Twelve upright rotors of a power harrow stand in a row, 246 mm apart, and must turn at one speed, each opposite to its neighbours. Design the gear that links them. One design serves all twelve places: 3,600 a year.

Take the gear's lower seat, on a bearing's inner ring, as the datum. The shaft has six straight splines, 42 mm outside, 36 mm at the root and 10 mm wide. A nut clamps the gear 38 mm above the datum. A bearing housing 110 mm across ends 3 mm below the datum, and the trough's lid is 61 mm above it.

One of the twelve gears is driven from above by a ring that lies on its top face. The ring has two opposite dogs, 29.7 mm wide and 15 mm deep, between radii of 50 and 74 mm, which must be free to slide 3 mm. It brings 3,220 N m. A stone may jam a neighbour, which then takes all of it. The gears run in fluid grease.

Equal gears 246 mm apart need a pitch diameter of 246 mm: module 6 with 41 teeth. The odd number puts a tooth toward one neighbour and a gap toward the other, so identical gears mesh all along the row.

If one neighbour jams, a tooth carries 3,220 / 0.123 = 26 kN. On a 36 mm face that bends it with roughly 26,000 / (36 × 6 × 0.39) = 310 MPa, so the gear is 16MnCr5, case hardened.

Between rim and hub the underside is recessed, leaving a 16 mm web flush with the top. That saves weight and gives the ring a flat face to lie on. Two windows 30 mm wide, from 37 to 82 mm radius, go right through the web. They leave the dogs 0.3 mm of play across and room to slide.

At 3,600 a year the blank is forged, then turned, splined and hobbed. Two 8.5 mm holes take the screws that clamp it for milling the windows.

The model, in FreeCAD:

```python
"""Rotor gear."""

import math
import FreeCAD as App
import Part
from FreeCAD import Vector

SIDES = LEFT, RIGHT = -1, 1
MODULE = 6
ROTOR_TEETH = 41
BACKLASH = 0.25
ROTOR_SPLINE = (42, 36, 10)  # six straight splines: outside, root, width
SPLINE_PLAY = 0.1
ROTOR_BORE = ROTOR_SPLINE[1] + SPLINE_PLAY
GEAR_HUB = 38
GEAR_FACE = 36
GEAR_WEB = 16
DOG_SLOT = 30
WINDOW, WINDOW_R, WINDOW_DEPTH = (37, 82), 6.5, 22  # in the rotor gear, for the coupling's dogs
CLAMP_HOLE, GEAR_CLAMPS = 8.5, [(0, s * 50) for s in SIDES]  # for the screws that hold a piece on the mill

ORIGIN, Z_AXIS = Vector(0, 0, 0), Vector(0, 0, 1)


def polar(r, degrees):
    return Vector(r * math.cos(math.radians(degrees)), r * math.sin(math.radians(degrees)), 0)


def spline_hole(size, height):
    """Six parallel-sided splines with flat roots, as three bars across the bore."""
    major, _, width = [v + SPLINE_PLAY for v in size]
    bar = Part.makeBox(major, width, height, Vector(-major / 2, -width / 2, 0))
    return [bar.rotated(ORIGIN, Z_AXIS, angle) for angle in (30, 90, 150)]


def flank(module, teeth, shift, r):
    """Half the angle of a 20 degree involute tooth at radius r, in degrees."""
    pressure = math.radians(20)
    roll = math.acos(min(1, module * teeth / 2 * math.cos(pressure) / r))
    thickness = math.pi / 2 + 2 * shift * math.tan(pressure) - BACKLASH / module
    return math.degrees(thickness / teeth + math.tan(pressure) - pressure - math.tan(roll) + roll)


def tangent_arc(start, tangent, end):
    """The arc from start to end that leaves start along the unit vector tangent."""
    chord = end - start
    along = chord / chord.Length
    to_middle = tangent + along
    middle = start + to_middle * (chord.Length / 2 / to_middle.dot(along))
    return Part.Arc(start, middle, end).toShape()


def spur_gaps(teeth, shift, height):
    """The gaps that a hob leaves, with a tooth on +x."""
    pitch_r, half = MODULE * teeth / 2, 180 / teeth
    root, tip = pitch_r - MODULE * (1.25 - shift), pitch_r + MODULE * (1.05 + shift)
    form = root + 0.25 * MODULE
    low, middle, high = [polar(r, half - flank(MODULE, teeth, shift, r)) for r in (form, 0.6 * form + 0.4 * tip, tip)]
    foot = Vector(root, low.y - 0.24 * MODULE, 0)
    side = Part.Arc(high, middle, low).toShape()
    edges = [
        Part.LineSegment(Vector(tip + 1, 0, 0), high).toShape(),
        side,
        tangent_arc(low, side.tangentAt(side.LastParameter), foot),
    ]
    bottom = Part.LineSegment(foot, Vector(foot.x, -foot.y, 0)).toShape()
    mirrored = [edge.mirror(ORIGIN, Vector(0, 1, 0)) for edge in reversed(edges)]
    outline = Part.Wire(edges + [bottom] + mirrored)
    gap = Part.Face(outline).extrude(Vector(0, 0, height))
    return [gap.rotated(ORIGIN, Z_AXIS, half + 2 * half * k) for k in range(teeth)]


GEAR_D, RECESS_Z = MODULE * (ROTOR_TEETH + 2), GEAR_HUB - GEAR_WEB
GEAR_RECESS = [(68, 0), (76, RECESS_Z), (192, RECESS_Z), (200, GEAR_HUB - GEAR_FACE)]
ROTOR_GEAR = [(ROTOR_BORE, 0), *GEAR_RECESS, (GEAR_D, GEAR_HUB - GEAR_FACE), (GEAR_D, GEAR_HUB), (ROTOR_BORE, GEAR_HUB)]

# the turned blank, with the corners of its recess rounded
profile = [Vector(d / 2, 0, z) for d, z in ROTOR_GEAR]
gear = Part.Face(Part.makePolygon(profile + profile[:1])).revolve(ORIGIN, Z_AXIS, 360)
corners = [e for e in gear.Edges if isinstance(e.Curve, Part.Circle) and abs(e.Curve.Center.z - RECESS_Z) < 1]
gear = gear.makeFillet(6, corners)

gear = gear.cut(spur_gaps(ROTOR_TEETH, 0, GEAR_HUB))
gear = gear.cut(spline_hole(ROTOR_SPLINE, GEAR_HUB))

windows = []
for s in SIDES:
    length = WINDOW[1] - WINDOW[0]
    corner = Vector(s * sum(WINDOW) / 2 - length / 2, -DOG_SLOT / 2, GEAR_HUB - WINDOW_DEPTH)
    window = Part.makeBox(length, DOG_SLOT, WINDOW_DEPTH, corner)
    upright = [e for e in window.Edges if abs(e.Vertexes[0].Z - e.Vertexes[1].Z) > 1]
    windows.append(window.makeFillet(WINDOW_R, upright))
gear = gear.cut(windows)

clamp_holes = [Part.makeCylinder(CLAMP_HOLE / 2, GEAR_HUB, Vector(x, y, 0)) for x, y in GEAR_CLAMPS]
result = gear.cut(clamp_holes).removeSplitter()
Part.show(result)
```
